A teak cockpit table, 15 thick, turns on a removable 7.938 mm pin, and this part joins the two. From the pin's axis, the table's underside is 8 below and its end 11 forward. Its grain runs away from the pin, so it swells sideways. Screws may enter it up to 12.

Two fixed lugs hold the pin from 63 to 103 each side of centre. They reach 7 forward of the pin and 7 below it. The table hangs straight down when stowed and lifts 10° past level, and it must clear them throughout. The pin may be held out to 160 each side. Other fittings under the table begin 92 forward.

Fully loaded, the table pulls on the pin with 870 N, about 730 N of it forward and 480 N up. A load on one side twists it too, so use the width. Salt water; 200 a year, and weight counts.

One strip of stainless 316, 2.66 thick, can be both plate and hinge. It is laser cut, bent up past the table's end, and curled 300° round the pin with an 8.5 mm bore.

Two notches, 41 wide, let the lugs in and run to 15 forward of the pin. Three knuckles remain: 125 wide in the middle and 51.5 at each side. Spread over 310, they resist the twist. The pull acts about 11 from the lower bend: 870 N × 11 mm over 228 × 2.66² / 6 = 269 mm³ is 36 MPa. The flat is bent more, at the first screws, 34 forward of the pin: 480 N × 34 mm + 730 N × 9.3 mm over 272 × 2.66² / 6 = 321 mm³, the width left between the holes, is 72 MPa. The sheet is still far from yielding at 205.

The flat reaches 72 forward and takes twelve screws in two rows. The inner four holes are round and fix the table's middle. The outer eight are slots, 7.6 long, in which the wood can swell sideways. A 96 mm window between the inner screws saves weight, and the corners along the free edge are rounded.

CAD program (OpenSCAD, mm):

```openscad
// Hinge strap. The release pin lies along the x axis.

$fn = 96;

DECK_Z = 56;
TOP_Z = DECK_Z + 740;
BOARD_T = 15;
SCREW_HOLE = 3.8;
PIVOT_Y = -125;
PIVOT_Z = TOP_Z - 7;
LUG_IN = 63;
LUG_OUT = 103;
STRAP_W = 310;
STRAP_T = 2.66;
STRAP_L = 72;
STRAP_BEND = 3;
CURL_R = 4.25;
CURL = 300;
NOTCH_Y = 15;
NOTCH_R = 5;
NOTCH_PLAY = 0.5;
STRAP_HOLE_X = 62;
STRAP_SLOT_X = [102, 142];
STRAP_ROWS = [-159, -189];
STRAP_WINDOW = [96, 40];
UNDER_Z = TOP_Z - BOARD_T;
STRAP_HOLES = [for (s = [-1, 1], y = STRAP_ROWS) [s * STRAP_HOLE_X, y]];
STRAP_SLOTS = [for (s = [-1, 1], x = STRAP_SLOT_X, y = STRAP_ROWS) [s * x, y]];
EPS = 0.1;

module rounded_rect(size, r) {
    offset(r = r) square([size[0] - 2 * r, size[1] - 2 * r], center = true);
}

// Notches for the lugs, and round holes near the middle; slots further out let the panel swell.
module strap_holes() {
    for (s = [-1, 1])
        translate([s * (LUG_IN + LUG_OUT) / 2, STRAP_L / 2 - NOTCH_Y])
            rounded_rect([LUG_OUT - LUG_IN + 2 * NOTCH_PLAY, STRAP_L], NOTCH_R);

    for (p = STRAP_HOLES)
        translate([p[0], p[1] - PIVOT_Y])
            circle(d = SCREW_HOLE);

    for (p = STRAP_SLOTS)
        translate([p[0], p[1] - PIVOT_Y])
            hull()
                for (s = [-1, 1])
                    translate([s * SCREW_HOLE / 2, 0])
                        circle(d = SCREW_HOLE);
}

// saves weight
module window() {
    translate([0, -STRAP_WINDOW[1] - STRAP_L / 2])
        rounded_rect([STRAP_WINDOW[0], STRAP_L], 2 * NOTCH_R);
}

// Strap seen from above, with rounded corners at the free end; it runs on past the curl.
module plan() {
    difference() {
        offset(r = NOTCH_R) offset(delta = -NOTCH_R)
            difference() {
                translate([-STRAP_W / 2, -STRAP_L])
                    square([STRAP_W, 1.5 * STRAP_L]);
                window();
            }
        strap_holes();
    }
}

function polar(radius, angle, center = [0, 0]) =
    center + radius * [cos(angle), sin(angle)];

function arc(radius, from, to, center = [0, 0]) =
    let (n = ceil(abs(to - from) / 360 * $fn))
    [for (i = [0 : n]) polar(radius, from + (to - from) * i / n, center)];

leg = -CURL_R - STRAP_T / 2;
floor_z = UNDER_Z - PIVOT_Z - STRAP_T / 2;
bend = [leg - STRAP_BEND - STRAP_T / 2, floor_z + STRAP_BEND + STRAP_T / 2]; // centre of the bend
bend_out = STRAP_BEND + STRAP_T;
curl_out = CURL_R + STRAP_T;

// Bent sheet seen along the pin, a little too long at the free end.
module profile() {
    polygon(concat(
        [[-STRAP_L - EPS, floor_z - STRAP_T / 2]],
        arc(bend_out, -90, 0, bend),
        arc(CURL_R, 180, 180 - CURL),
        arc(curl_out, 180 - CURL, 180),
        arc(STRAP_BEND, 0, -90, bend),
        [[-STRAP_L - EPS, floor_z + STRAP_T / 2]]
    ));
}

intersection() {
    rotate([90, 0, 90])
        linear_extrude(STRAP_W + 2 * EPS, center = true)
            profile();
    linear_extrude(40, center = true)
        plan();
}
```
